- Leads dilution water or seed from a hose down into a bottle, beside an oxygen probe and a stirrer.
- Datum: the top face of a plastic guide 9 mm thick. The needle is glued into its 3.3 mm hole.
- Above it, a hose of 3 mm bore is pushed on by 12 mm.
- Below it, two such needles, probe and stirrer pass a glass throat of 21.1 mm together.
- The outlet should lie about 86 mm below the datum, beside a spinning paddle 5.9 mm across. The paddle's axis is there about 3 mm ahead of the hole's axis and 6 mm to its side.
- Flow: up to 900 mL/min. Salty, buffered water; samples must not pick up rust.
- 160 a year.

Chloride and constant wetting call for 316 stainless, and capillary tube needs only cutting and bending. The outside is 3.2 mm: it fills the guide's hole with room for glue, and grips a hose of 3 mm bore.

The neck leaves no room for a thicker tube, so the wall is only 0.3 mm. That gives a 2.6 mm bore, and 15 mL/s through 5.3 mm² runs at 2.8 m/s.

The straight part is 90 mm long. 13 mm of it stand above the guide, just enough for the hose. At the lower end the tube bends by 15° and runs on for 6 mm. This moves the outlet about 2 mm forward, beside the paddle, where the liquid is mixed in at once. The bend has a radius of 12 mm, nearly four diameters, so the thin wall doesn't fold.

The model, in FreeCAD:

```python
"""Dosing needle. The origin is its upper end, 13 mm above the guide's top face; +X is forward."""

import math
import FreeCAD as App
import Part
from FreeCAD import Vector

NEEDLE_D = 3.2
NEEDLE_WALL = 0.3
NEEDLE_L = 90
NEEDLE_TIP = 6
NEEDLE_BEND = 15
NEEDLE_R = 12

outer = Part.Face(Part.Wire(Part.makeCircle(NEEDLE_D / 2)))
inner = Part.Face(Part.Wire(Part.makeCircle(NEEDLE_D / 2 - NEEDLE_WALL)))
ring = outer.cut(inner).Faces[0]

straight = ring.extrude(Vector(0, 0, -NEEDLE_L))

centre = Vector(NEEDLE_R, 0, -NEEDLE_L)
axis = Vector(0, -1, 0)
bend_start = ring.translated(Vector(0, 0, -NEEDLE_L))
turn = bend_start.revolve(centre, axis, NEEDLE_BEND)

angle = math.radians(NEEDLE_BEND)
bend_end = bend_start.rotated(centre, axis, NEEDLE_BEND)
tip = bend_end.extrude(Vector(math.sin(angle), 0, -math.cos(angle)) * NEEDLE_TIP)

result = straight.multiFuse([turn, tip]).removeSplitter()
Part.show(result)
```
